An X-ray table's column is open at the top, where a mast slides up and down in it. A lid is needed round the mast, to keep fingers and dust out. Datum is the middle of the column's front edge. The column is 204 mm wide and 209 mm deep, with corner radii of 10 mm at the front and 6 mm at the rear. M4 threads, 10 mm deep, are in its top at x = ±86, 39 and 174 mm from the front.

The mast is 100 mm wide and stands between 21 and 101 mm from the front. An arm of the same width points forward from it and, at the lowest position, comes down through the lid's level. The tops of mast and arm then lie 37 and 40 mm below the lid's underside. The mast moves only while a key is held. A motor ends 7 mm below the lid. The lid is fitted after the mast, from the rear or the front. Visible, wiped daily; 200 a year.

Because the arm sinks through it, the lid cannot be a closed frame. It becomes a U with its opening to the front, which also lets it be pushed on from behind with the mast already in place.

The opening is 108 mm wide and ends 105 mm from the front, so 4 mm stay free beside and behind the mast: enough for a moving part, too little for a finger. Its inner corners have 12 mm radii.

That leaves two free prongs, each 48 mm wide. I cut the lid from 6 mm 5052 aluminium plate, stiff enough that the prongs do not bend when someone leans a hand on them. The flat underside also stays clear of the motor. Four M4 screws hold it, one pair on the prongs and one at the rear.

The outline repeats the column's size and corner radii, so the edges run flush. It is laser-cut and small enough to be tumbled, which takes the sharpness off before painting.

The lid alone does not keep fingers out everywhere. At the lowest position it leaves the whole opening free, and a finger hooked under its edge would be caught when the mast rises. Dust would fall in there too. The mast's designer is therefore asked for a closed cap on the mast, 100 mm wide and 43 mm high: 37 mm up to the lid's underside and 6 mm for the lid itself. It reaches forward over the arm to the column's front edge, and is 46 mm high there, as the arm's top lies 3 mm lower. At the lowest position its top lies flush with the lid's, and only the 4 mm beside and behind it stay free.

With the arm raised, 21 mm stay open in front of the mast. Dust falls in there, and the sinking arm can shear a finger against a prong. The arm needs this way, so no fixed lid can shut it, and this risk remains. Each prong therefore carries a 25 mm warning sign against crushed hands (ISO 7010 W024), between its screw and the front edge. The signs are stuck on after painting, and a clear film protects the print from the daily wiping. While the table lies level, the lid's top is 2 m above the floor and its signs are out of sight, so the designer of the column's front cover is asked for the same sign on each side of the opening. The controls' designer is asked to let the mast's key work only where whoever holds it sees the lid.

The model, in FreeCAD:

```python
"""Column cap. The middle of the column's front edge, the brief's datum, lies at x = 0, y = 641; the rear is toward +y, and the underside is on z = 0."""

import FreeCAD as App
import Part
from FreeCAD import Vector


def grid(us, vs):
    return [(u, v) for u in us for v in vs]


def pair(half, middle=0):
    return [middle - half, middle + half]


CLEAR = {3: 3.4, 4: 4.5, 5: 5.5, 6: 6.6, 8: 9, 10: 11, 12: 13.5, 14: 15.5, 16: 17.5}
COVER_T = 2
CORE_W = 182
CORE_Y = 643
CORE_SIDE_T = 10
CORE_BACK_Y = 842
CORE_BACK_T = 6
CAP_T = 6
NOTCH_W = 108
COLUMN_W = 204
COLUMN_R = 8
COLUMN_BACK_R = 4
CAP_SCREWS = grid(pair(CORE_W / 2 - CORE_SIDE_T / 2), (680, 815))
MAST_D = 80
MAST_Y = 702


def upright_edges(shape, y):
    """The vertical edges at the given y."""
    return [e for e in shape.Edges if e.BoundBox.ZLength > CAP_T / 2
            and e.BoundBox.XLength < 0.01 and abs(e.CenterOfMass.y - y) < 0.01]


front = CORE_Y - COVER_T
rear = CORE_BACK_Y + CORE_BACK_T + COVER_T
cap = Part.makeBox(COLUMN_W, rear - front, CAP_T, Vector(-COLUMN_W / 2, front, 0))
cap = cap.makeFillet(COLUMN_R + COVER_T, upright_edges(cap, front))
cap = cap.makeFillet(COLUMN_BACK_R + COVER_T, upright_edges(cap, rear))

notch_end = MAST_Y + MAST_D / 2 + 4
notch = Part.makeBox(NOTCH_W, notch_end, CAP_T, Vector(-NOTCH_W / 2, 0, 0))
notch = notch.makeFillet(12, upright_edges(notch, notch_end))
cap = cap.cut(notch)

for x, y in CAP_SCREWS:
    cap = cap.cut(Part.makeCylinder(CLEAR[4] / 2, CAP_T, Vector(x, y, 0)))
# After painting, a 25 mm warning sign is stuck on each prong, its middle 78 to the side and at y = 658

result = cap
Part.show(result)
```
